A robot's drive wheel hangs on a sprung arm. This part guides the top of the coil spring and carries the rubber buffer that ends the wheel's rise. Heights are measured down from the underside of the frame plate above it.

- Frame plate: 4.76 mm thick, with one 6.6 mm hole on the spring's axis.
- Spring: 28 mm outside, 3 mm wire, pressing with about 190 N. Its top end sits at 3 mm.
- The spring's seat on the arm is at 67 mm at rest. It moves 12 mm up and 14 mm down, and up to 5 mm sideways as the arm swings.
- Buffer: 15 mm across, 10 mm high, with an M4 stud 4.5 mm long. It must meet the seat after 12 mm of rise.
- Load when the arm bottoms: about 820 N, straight up.
- 200 a year.

The buffer fixes the length: 67 - 12 - 10 = 45 mm. Everything lies on one axis, so I turn the post from 6061 bar in one piece.

A 30 mm flange, 3 mm thick, sets the spring's top end and covers its whole 28 mm ring. Below it a 20 mm spigot centres the spring's 22 mm bore with 1 mm of play all round. From 9 mm down the post narrows by a cone to 12 mm. A straight 20 mm post would rub on the coils as the spring's foot moves sideways, and 14 mm is not slim enough either. At full rise the spring is 52 mm long and its foot up to 5 mm aside, so at the post's lower end it leans by 5 x 42 / 52 = 4 mm. That takes up all the 4 mm of room round a 14 mm shank; round 12 mm there are 5 mm, so 1 mm stays free.

The 15 mm buffer, with 3.5 mm of room, runs up to 1.5 mm into the coils. So I ask the arm's designer for one 10 mm across, with the same height and stud, in polyurethane of 95 Shore A, as it then bears 820 N / 79 mm² = 10 MPa. It has 6 mm of room for the foot's 5 mm, and needs the rest to bulge under load. The post's end face is 10 mm across to suit it. The buffer isn't drawn in the model below.

An M6 thread, 14 mm deep, takes one screw through the plate. The lower end has M4, 8 mm deep, for the buffer's stud. The 12 mm shank round the M6 thread sees 820 N / 85 mm² = 9.7 MPa; aluminium carries that easily.

CAD program (FreeCAD, mm):

```python
"""Spring post, drawn upside down: z = 0 is the frame plate's underside, and z runs down from there. The named heights, such as UPPER_Z and SPRING_Z, count up from the floor."""

import math
import FreeCAD as App
import Part
from FreeCAD import Vector


def tan(angle):
    return math.tan(math.radians(angle))


PLATE = 4.76
SHELL = 3
SKIRT_TOP = 203
UPPER_TOP = SKIRT_TOP - SHELL
UPPER_Z = UPPER_TOP - PLATE
BLOCK_THREAD = 14
SPRING_Z = 128
SPRING_TOP = UPPER_Z - 3
BUFFER_H = 10
WHEEL_RISE = 12


def turned(points):
    """A profile of (radius, height) revolved about the z axis."""
    corners = [Vector(u, 0, v) for u, v in points]
    face = Part.Face(Part.makePolygon(corners + corners[:1]))
    return face.revolve(Vector(0, 0, 0), Vector(0, 0, 1), 360)


PITCH = {3: 0.5, 4: 0.7, 5: 0.8, 6: 1, 8: 1.25, 10: 1.5}
TAP_DRILL = {3: 2.5, 4: 3.3, 5: 4.2, 6: 5, 8: 6.8, 10: 8.5}


def tapped(d, depth, z, way):
    """Blind threads from height z, up (way 1) or down (-1); the drill goes two pitches further."""
    r, deep = TAP_DRILL[d] / 2, depth + 2 * PITCH[d]
    return turned([(u, z + way * v) for u, v in [(0, 0), (d / 2, 0), (d / 2, depth), (r, depth), (r, deep), (0, deep + r * tan(31))]])


SPRING_POST_L = round(UPPER_Z - SPRING_Z - BUFFER_H - WHEEL_RISE)
SPRING_POST_LINE = [(15, 0), (15, UPPER_Z - SPRING_TOP), (10, UPPER_Z - SPRING_TOP), (10, 9), (6, 13), (6, SPRING_POST_L - 1), (5, SPRING_POST_L)]  # slim where the spring leans with the arm

post = turned([(0, 0), *SPRING_POST_LINE, (0, SPRING_POST_L)])
post = post.cut(tapped(6, BLOCK_THREAD, 0, 1))
post = post.cut(tapped(4, 8, SPRING_POST_L, -1))

result = post
Part.show(result)
```
